Three mains wires leave a motor's aluminium housing through a drilled hole. This part protects their insulation from the edge.

- The hole is 8.0 mm across, through a wall that is 3.5 mm thick where the wires run, with a flat outside.
- The wires are 1.1 mm thick and are already in the hole when the part is fitted from outside. It is threaded over the free end of their lead, whose sheath is 6 mm thick. It must not work loose.
- Outside, a rubber gasket lies on the flat. Its window leaves a strip 9.2 mm wide, centred on the hole, and nothing may get under the gasket.
- The part may end up turned to any angle.
- It carries 220 V wiring, so it must insulate and not feed a flame.
- 50,000 a year.

A flanged sleeve in flame-retardant PA6 insulates, is smooth and costs little to mould.

The shank is 7.9 mm, a loose fit that leaves room for the resin that holds it, and 3.6 mm long, so it just covers the inner edge of the 3.5 mm wall. With a wall of 0.8 mm the bore is 6.3 mm, narrowing to 6.2 mm at the inner end. The 6 mm sheath passes with only 0.2 mm to spare, so the wall can't grow inward; three 1.1 mm wires then have ample room. The bore's outer mouth is rounded to 0.5 mm, because the wires bend there.

The flange stops the bush in the hole. It is 9 mm across and 0.8 mm thick, which leaves 0.1 mm to the gasket on each side.

That is too little for the stub that a moulding gate leaves. So the gate sits on a flat cut 0.5 mm into the flange's rim. A stub of up to 0.5 mm then stays within the flange's circle and off the gasket, whichever way the bush is turned.

The part in FreeCAD (millimetres):

```python
"""Wire bush."""

import FreeCAD as App
import Part
from FreeCAD import Vector

LEAD_IN = 0.5
WIRE_HOLE = 8
BUSH_WALL, BUSH_L, BUSH_LIP, BUSH_FLANGE_T, BUSH_PLAY = 0.85, 3.6, 0.5, 0.8, 0.1
GATE_FLAT = 0.5  # on a bush's flange: the gate's vestige stays clear of the gasket, however the bush is turned

hole = WIRE_HOLE

shank, bore, flange = (hole - BUSH_PLAY) / 2, hole / 2 - BUSH_WALL, hole / 2 + BUSH_LIP

bush = Part.makeCone(shank - 0.3, shank, LEAD_IN, Vector(0, 0, -BUSH_L)).multiFuse([
    Part.makeCylinder(shank, BUSH_L - LEAD_IN, Vector(0, 0, LEAD_IN - BUSH_L)),
    Part.makeCylinder(flange, BUSH_FLANGE_T),
])
bush = bush.cut(Part.makeCone(bore - 0.05, bore, BUSH_L + BUSH_FLANGE_T, Vector(0, 0, -BUSH_L))).removeSplitter()

mouth = [e for e in bush.Edges if isinstance(e.Curve, Part.Circle) and abs(e.Curve.Radius - bore) < 1e-4]
bush = bush.makeFillet(0.5, mouth)

bush = bush.cut(Part.makeBox(2, 2 * flange, BUSH_FLANGE_T + 2, Vector(flange - GATE_FLAT, -flange, -1)))

result = bush
Part.show(result)
```
